Fuses and motor controllers sit behind an opening in the front of a sprayer's control cabinet. Design the door that covers it. Measured from the middle of the opening, the opening is 450 wide and 204 high. M6 threads stand round it at (±80, ±117), (±240, ±117) and (±240, 0) mm, across and up. A foam seal 30 mm wide and 4 mm thick goes between door and cabinet and should end up squeezed to about 2.7 mm all round. The cabinet's front is 590 wide. The deck is 143 mm below the middle, and the lid's lip hangs 140 mm above it. The front bumper's legs stand 34 mm ahead of the cabinet's front, at 0 and ±175 mm across, and carry a bar 52 mm above the middle. The door is opened a few times a season, is hosed down, and carries nothing. 200 a year.

It carries nothing and is seldom opened, so hinges and a latch would only add parts and leaks. I make it a flat plate held by ten screws.

At 510 × 264 mm it overlaps the opening by 30 mm on every side, the full width of the seal. It stays 11 mm above the deck and 8 mm under the lid's lip, so it touches neither when it is taken off. The bumper's legs leave 30 mm in front of it, so it is drawn forward a little and then out to one side. No screw lies behind a leg or the bar. The screws run along the middle of the seal, 15 mm from the edge, and press it evenly on both sides of each hole. They are at most 160 mm apart, which a 1.5 mm sheet can bridge against soft foam. Nothing in the plate stops the screws at 2.7 mm, and tightened hard they would crush the foam. Each therefore has a locking patch and, round it, a steel sleeve 2.7 mm long and 12 mm across, in a hole punched through the seal. The sleeve stops the door at 2.7 mm even when old foam no longer springs back to 4, and leaves 9 mm of foam on either side. The sleeves are loose pieces with a 6.6 mm bore, so the model is the plate alone. I ask the seal's designer to punch the ten holes at 11 mm, so that the foam grips the sleeves when the screws are out.

Corners are rounded to 10 mm and the holes are 6.6 mm. It is laser-cut from S235 with no bends and powder coated.

The part in CadQuery (millimetres):

```python
"""Cabinet door."""

import cadquery as cq

SIDES = (-1, 1)  # either side of the middle, across or up
COVER_T = 1.5
DOOR = (510, 264)
DOOR_RIM = 30
CLEAR = {3: 3.4, 4: 4.5, 5: 5.5, 6: 6.6, 8: 9, 10: 11, 16: 17}
door_screws = [(k * (DOOR[0] - DOOR_RIM) / 6, e * (DOOR[1] - DOOR_RIM) / 2) for k in (-3, -1, 1, 3) for e in SIDES] + [(s * (DOOR[0] - DOOR_RIM) / 2, 0) for s in SIDES]  # a loose sleeve round each, through the seal, stops the door
DOORWAY = (DOOR[0] - 2 * DOOR_RIM, DOOR[1] - 2 * DOOR_RIM, 10)
t = COVER_T
window = False

plate = cq.Workplane("XY").rect(*DOOR).extrude(t).edges("|Z").fillet(10)
if window:
    plate = plate.cut(cq.Workplane("XY").rect(*DOORWAY[:2]).extrude(t).edges("|Z").fillet(DOORWAY[2]))
plate = (
    plate.faces(">Z")
    .workplane(origin=(0, 0, 0))
    .pushPoints(door_screws)
    .hole(CLEAR[6])
)

result = plate
```
